This member crosses the middle of a small rover's frame and ties both rocker pivots to the rails. Datum: its own centre; x across, y forward, z up.

- Two rear rails, 40 × 40, butt on its rear face at x = ±185. Two front rails, 40 × 40, butt on its front face at x = ±140. Each has an M8 thread, 22 deep, in its end.
- Two pivot blocks stand on top, each with M8 threads 20 deep at x = ±162 and ±262, a foot from 152 to 272, and a tongue 8.1 wide and 2 high.
- M6 nuts for 8 mm slots hold an electronics box on top at x = ±100, and corner brackets at x = ±225 behind and ±100 in front.
- Faces in front, behind, above: 20 from the centre.
- The tyres lift each side with up to 670 N at x = ±435.
- Rocker parts begin at x = ±306.
- Outdoors, wet. One a year.

The nuts and tongues ask for 8 mm slots and the rails for 40 mm faces, so I saw this from 40 × 40 slotted 6063 profile. One 550 mm length runs under both pivots, which keeps them on one straight piece and ends 3 mm past the blocks.

The frame hangs from the blocks. A 670 N lift at 435 pulls the outer screw with 670 × (435 − 162) / 100 = 1,830 N. A head on the slot's lips would bend them, so each of the eight 9 mm holes has a 14 mm counterbore, 13 deep. The slot is 12.6 deep, so the head bears on the core. That leaves 27 mm under the head, and an M8 × 45 screw engages by 18 mm.

The counterbores for the blocks open below. Those for the rails open on the face opposite each rail. The part is anodised against wet.

The model, in CadQuery:

```python
"""Centre member."""

import cadquery as cq

RAIL, SLOT, LIP, CORE = 40, 8.2, 2.2, 6.8
REAR_RAIL_X = 185
FRONT_RAIL_X = 140
SINK_D, SINK = 14, 13  # counterbores that let the frame screws bear on the profile's core
BLOCK_X = (162, 262)
BLOCK_T = 20
CLEAR = {3: 3.4, 4: 4.5, 5: 5.5, 6: 6.6, 8: 9}


def profile(size, length):
    """The slotted profile along X, its section on YZ."""
    half, cavity, depth, void = size / 2, 22, 12.6, 5.4
    floor, web = half - depth, 1.4
    side = [(half + 1, SLOT / 2), (half - LIP, SLOT / 2), (half - LIP, cavity / 2), (cavity / 2 + web, cavity / 2), (floor, floor - web)]
    room = side + [(u, -v) for u, v in reversed(side)]

    bar = cq.Workplane("YZ").rect(size, size).extrude(length / 2, both=True).edges("|X").fillet(2)
    slot = cq.Workplane("YZ").polyline(room).close().extrude(length / 2, both=True)
    for turn in (0, 90, 180, 270):
        bar = bar.cut(slot.rotate((0, 0, 0), (1, 0, 0), turn))

    chambers = (
        cq.Workplane("YZ")
        .rarray(size - void - 3.6, size - void - 3.6, 2, 2)
        .rect(void, void)
        .extrude(length / 2, both=True)
        .edges("|X")
        .fillet(0.8)
    )
    core = cq.Workplane("YZ").circle(CORE / 2).extrude(length / 2, both=True)
    return bar.cut(chambers).cut(core)


def sunk(body, plane, origin, points):
    """The body with room for frame screws across it, their heads at the plane."""
    return (
        body.copyWorkplane(cq.Workplane(plane, origin=origin))
        .pushPoints(points)
        .cboreHole(CLEAR[8], SINK_D, SINK)
    )


length = 2 * BLOCK_X[1] + BLOCK_T + 6

part = profile(RAIL, length)
part = sunk(part, "ZX", (0, RAIL / 2, 0), [(0, s * REAR_RAIL_X) for s in (1, -1)])
part = sunk(part, "XZ", (0, -RAIL / 2, 0), [(s * FRONT_RAIL_X, 0) for s in (1, -1)])
part = sunk(part, "YX", (0, 0, -RAIL / 2), [(0, s * x) for x in BLOCK_X for s in (1, -1)])

result = part
```
